The splayed legs of a spraying drone want to spread when it lands. A member between each left and right leg stops them, and also carries an equipment tray.
- At this height the legs' axes are 400.6 mm apart. Their clamps hold a 16 mm round end, which stops 13 mm short of each axis.
- Clamp bolts: M4, 169.3 mm either side of the middle, running fore and aft with a 5° tilt.
- The tray lies on top, held by vertical M4 bolts 38 mm either side of the middle, with their heads below.
- Landing pull: 77 N. The tray and its equipment weigh about 1 kg, shared by two members.
- Wet with spray chemicals; 40,000 needed yearly.

The clamps fix the outside: 16 mm round and 400.6 − 2 x 13 = 374.6 mm long. Tube in 6061-T6 takes this shape with sawing and drilling alone. Spray chemicals pit bare aluminium, so it is painted after drilling.

Strength hardly matters. With a 1.5 mm wall the section is 68 mm², so 77 N pulls it with about 1 MPa. The bolts are the real problem, since an M4 head drawn against a thin round tube would dent it and then work loose.

At the tray I therefore open the lower wall to 6.1 mm and leave the upper one at 4.5 mm. A 6 mm spacer sleeve slips in from below and stands on the inside of the upper wall. The bolt head bears on the sleeve and clamps only the upper wall to the tray. The end holes are a plain 4.5 mm right through, because the clamps support the tube all round there. They are drilled at the legs' 5° tilt.

CAD program (FreeCAD, mm):

```python
"""Cross brace."""

import math
import FreeCAD as App
import Part
from FreeCAD import Vector

BOTH = (1, -1)
BEAM_Z = 490
LEG_Y = 155.5
LEG_RAKE = 5
LEG_SPLAY = 16
LEG_KNEE = -150
PIPE_WALL = 1.5
BRACE_Z = 185
BRACE_D = 16
TEE_SEAT = 13
TEE_BOLT = 31
TRAY_BOLT_Y = 38
X, Y, Z = Vector(1, 0, 0), Vector(0, 1, 0), Vector(0, 0, 1)


def tan(degrees):
    return math.tan(math.radians(degrees))


def cos(degrees):
    return math.cos(math.radians(degrees))


def on_leg(height):
    """The point of a leg's axis, in its own frame, that stands so high above the floor."""
    z = (height - BEAM_Z) / cos(LEG_RAKE)
    return Vector(0, max(LEG_KNEE - z, 0) * tan(LEG_SPLAY), z)


BRACE_AT_Y = LEG_Y + on_leg(BRACE_Z).y
BRACE_HALF = BRACE_AT_Y - TEE_SEAT
BRACE_ACROSS = App.Rotation(Y, -LEG_RAKE).multVec(X)
d = BRACE_D
wall = PIPE_WALL
start = Y * -BRACE_HALF

pipe = Part.makeCylinder(d / 2, 2 * BRACE_HALF, start, Y)
pipe = pipe.cut(Part.makeCylinder(d / 2 - wall, 2 * BRACE_HALF, start, Y))

# each drill starts 1 mm outside the pipe
reach = d / 2 + 1
for s in BOTH:
    tee_bolt = Y * (s * (BRACE_AT_Y - TEE_BOLT))
    tray_bolt = Y * (s * TRAY_BOLT_Y)
    pipe = pipe.cut(Part.makeCylinder(4.5 / 2, 2 * reach, tee_bolt - BRACE_ACROSS * reach, BRACE_ACROSS))
    pipe = pipe.cut(Part.makeCylinder(4.5 / 2, 2 * reach, tray_bolt - Z * reach, Z))
    # wider through the lower wall only
    pipe = pipe.cut(Part.makeCylinder(6.1 / 2, 3 + 1, tray_bolt - Z * reach, Z))

result = pipe
Part.show(result)
```
